A coreless motor in a toy quadcopter turns its rotor through one pair of gears, and this is the small one. The motor's 1 mm shaft stands 5 mm out of its face and has a short knurl 1.08 mm across. The acetal wheel has 62 teeth of module 0.3, 20 degrees, with a profile shift of -0.35 and teeth thinned by 0.1 mm for backlash. Its axis is 10.8 mm away, and it runs between 1.8 and 3.8 mm above the motor's face, floating 0.2 mm either way.

A deck covers the first 1 mm above the face, with a 4.8 mm hole round the shaft, and 7 mm above the face is free. Speed is 37,200 rpm at full throttle and torque at most 1.1 mN m, dry. A year's build takes 400,000.

At 10.8 mm centres a 62-tooth wheel of module 0.3 leaves 10 teeth for the pinion. So few would be deeply undercut at the root, so the profile is shifted outward by 0.35, which matches the wheel and thickens the teeth. The outside comes to 3.8 mm and still passes the deck's hole.

Nylon runs dry on acetal better than acetal on itself, and a moulded pinion costs far less than a cut one. Teeth run from 1.3 to 5.7 mm above the motor's face, so the wheel stays in full mesh wherever it floats. The 0.99 mm bore grips the knurl, with 0.69 mm of plastic left under the tooth roots. It is blind and stops on the shaft's end, so the press needs no gauge to set the height. The closed end also gives a place for the gate in the middle, which fills all the teeth evenly.

CAD program (CadQuery, mm):

```python
"""Pinion. The motor's face lies at z = 59.3 (DECK_LOW), and its shaft points up along z."""

import math
import cadquery as cq

MODULE = 0.3
PINION_TEETH = 10
SHIFT = 0.35
DEDENDUM = 1.4
DECK_LOW = 59.3
MOTOR_SHAFT_L = 5
PINION_LOW, PINION_TOP, PINION_BORE = 60.6, 65, 0.99  # its blind bore stops on the end of the motor's shaft


def polar(radius, degrees):
    return radius * math.cos(math.radians(degrees)), radius * math.sin(math.radians(degrees))


def teeth(plane, count, shift):
    """The outline of a 20 degree involute spur gear, with a tooth on +x."""
    angle, pitch = math.radians(20), MODULE * count / 2
    base, tip, root = pitch * math.cos(angle), pitch + MODULE * (1 + shift), pitch - MODULE * (DEDENDUM - shift)
    middle = (base + tip) / 2
    involute = lambda a: math.tan(a) - a
    thick = MODULE * (math.pi / 2 + 2 * shift * math.tan(angle))
    half = lambda r: math.degrees(thick / 2 / pitch + involute(angle) - involute(math.acos(min(base / r, 1))))
    outline = plane.moveTo(*polar(root, -half(base)))
    for k in range(count):
        at = 360 * k / count
        if k:
            outline = outline.lineTo(*polar(root, at - half(base)))
        outline = (
            outline.lineTo(*polar(base, at - half(base)))
            .threePointArc(polar(middle, at - half(middle)), polar(tip, at - half(tip)))
            .lineTo(*polar(tip, at + half(tip)))
            .threePointArc(polar(middle, at + half(middle)), polar(base, at + half(base)))
            .lineTo(*polar(root, at + half(base)))
        )
    return outline.close()


low = cq.Workplane("XY", origin=(0, 0, PINION_LOW))
bore = low.circle(PINION_BORE / 2).extrude(DECK_LOW + MOTOR_SHAFT_L - PINION_LOW)

pinion = (
    teeth(cq.Workplane("XY", origin=(0, 0, PINION_LOW)), PINION_TEETH, SHIFT)
    .extrude(PINION_TOP - PINION_LOW)
    .cut(bore)
    .faces("<Z")
    .edges(cq.selectors.NearestToPointSelector((0, 0, PINION_LOW)))
    .chamfer(0.15)
)

result = pinion
```
